- Turns both paddle wheels of a small toy boat from one gear.
- Datum: the axle's middle; y to starboard.
- Two plain bearings, bore 2.2 mm, at 39.8 to 46.8 mm either side; beyond 42.8 they are open above.
- Drive gear: bore 2.04 ±0.035 from y = -7.7 to -1, then 2.2. It must not slip.
- Wheel hubs: bore 1.82 ±0.035 from 51 mm out to a closed floor at 58 mm, each side. They must not slip either.
- The gear already lies in its case, so the axle enters endwise from port, through a bearing.
- Torque with one wheel held: 26.4 mN·m. A resting wheel adds 0.9 N at 59 mm from the middle.
- Fresh-water splashes, one direction of turning, about 65 rpm.
- 100,000 needed yearly.

The axle has to pass through the parts it later grips, so its diameters are stepped. Plain 2 mm wire slides through the gear's 2.04 bore; that bore may come out at 2.005, so I order the wire at 2 +0/-0.025. A rolled knurl from y = -7 to -2 stands 2.12 over its crests and reaches the gear and bites only in the last 5.7 mm of travel. The ends are necked and knurled to 1.9 over 7 mm, which clears gear and bearings but grips the 1.82 hubs.

Both fits have 0.08 mm of grip. With the knurls held to ±0.015, that stays between 0.03 and 0.13.

I cut it from hard-drawn stainless wire, which resists the splashes, 116 mm long so that both ends reach the hubs' floors. A held wheel shears the end, 1.78 mm thick under its knurl, at 16 x 26.4 / (π x 1.78³) = 24 MPa. A resting wheel pushes up against the bearing's closed part, which ends at 42.8, and bends the axle at 0.9 x 16.2 / 0.785 = 19 MPa. Both are low for this wire. Chamfered tips lead it in.

CAD program (CadQuery, mm):

```python
"""Axle. Its z is the brief's y, to starboard; the origin is the axle's middle."""

import cadquery as cq

KNURL_RISE = 0.12
LEAD_IN = 0.3
AXLE_D = 2
AXLE_L = 116
AXLE_CHAMFER = 0.3
AXLE_KNURL_Y = (-7, -2)
AXLE_END_D, AXLE_END_L = 1.9, 7  # over the knurls of the necked ends, which pass freely through the gear and the bearings


def axle_profile():
    """Radius and place along the axle, from port: a necked and knurled end for each hub, and the gear's knurl."""
    r, knurl, neck, end = AXLE_D / 2, (AXLE_D + KNURL_RISE) / 2, AXLE_END_D / 2, AXLE_L / 2
    tip = [(r, end - AXLE_END_L - LEAD_IN), (neck, end - AXLE_END_L), (neck, end - AXLE_CHAMFER), (neck - AXLE_CHAMFER, end), (0, end)]
    start, stop = AXLE_KNURL_Y
    return [*[(x, -y) for x, y in tip[::-1]], (r, start - LEAD_IN), (knurl, start), (knurl, stop), (r, stop + LEAD_IN), *tip]


axle = cq.Workplane("XZ").polyline(axle_profile()).close().revolve(360, (0, 0), (0, 1))

result = axle
```
